In a recess at the elbow end of a robot's arm lie reducer screws, three cables and an earth lead. Fitters need to get at them; weld spatter and hose water must not.

Seen from outside, from the elbow axis:
- At the closing level the recess is the outline round two circles: radius 121.6 at (0, 0) and 91.6 at (−56, −110), joined by tangents. It is a cast wall with draft.
- Four milled bosses, 24 mm across with M6 threads, stand at (±90.9, 52.5), (14, −122) and (−124, −90).
- The earth lead runs nearest, about 12 mm below the boss faces.
- A self-adhesive foam edge strip, 6.5 mm wide, is available to close the gap round the edge.

The closure carries no load beyond a knock from a hand tool. We need 200 a year.

Nothing loads this closure, so a flat sheet is enough: 2 mm aluminium 5052, cut by laser and painted. It needs no tool, and its odd outline costs no more than a round one.

The recess wall is cast, so its size varies and a close fit would jam. I set the edge back to radii of 117 and 87 mm, which leaves a gap of about 4.6 mm. The 6.5 mm foam strip fills that gap under pressure all round and follows the rough wall.

Four holes of 6.6 mm match the M6 bosses and leave 0.3 mm of play round each screw. The upper holes sit 12 mm inside the edge, so the strip has a flat border to stick to. The sheet lies on the bosses only, and its flat inner side stays clear of the cables below. The holes lie inside the strip, so each boss face gets a film of sealant whenever the lid is fitted: it stops hose water that creeps in past a screw's head.

CAD program (CadQuery, mm):

```python
"""Head lid."""

import math
import cadquery as cq

UPPER_ARM = 1015
CLEAR = {3: 3.4, 4: 4.5, 5: 5.5, 6: 6.6, 8: 9, 10: 11, 12: 13.5, 16: 17.5}
MID = (0, 0)


def sin(degrees):
    return math.sin(math.radians(degrees))


def cos(degrees):
    return math.cos(math.radians(degrees))


def polar(radius, angle, centre=MID):
    return centre[0] + radius * cos(angle), centre[1] + radius * sin(angle)


HEAD = (0, UPPER_ARM)
HEAD_POCKET_R = 122
HEAD_BAY = ((-56, 905), 92)
LID_T = 2
HEAD_LID_SCREWS = (polar(105, 30, HEAD), polar(105, 150, HEAD), (14, 893), (-124, 925))


def hull(plane, centre_a, radius_a, centre_b, radius_b):
    """Two circles and the tangents between them."""
    heading = math.degrees(math.atan2(centre_b[1] - centre_a[1], centre_b[0] - centre_a[0]))
    spread = math.degrees(math.acos((radius_a - radius_b) / math.dist(centre_a, centre_b)))
    a = [polar(radius_a, heading + turn, centre_a) for turn in (spread, 180, -spread)]
    b = [polar(radius_b, heading + turn, centre_b) for turn in (-spread, 0, spread)]
    return plane.moveTo(*a[0]).threePointArc(a[1], a[2]).lineTo(*b[0]).threePointArc(b[1], b[2]).close()


def head_pocket(plane, grown=0):
    return hull(plane, HEAD, HEAD_POCKET_R + grown, HEAD_BAY[0], HEAD_BAY[1] + grown)


result = (
    head_pocket(cq.Workplane("XY", origin=(0, -UPPER_ARM, 0)), -5)
    .extrude(LID_T)
    .pushPoints(HEAD_LID_SCREWS)
    .circle(CLEAR[6] / 2)
    .cutThruAll()
)
```
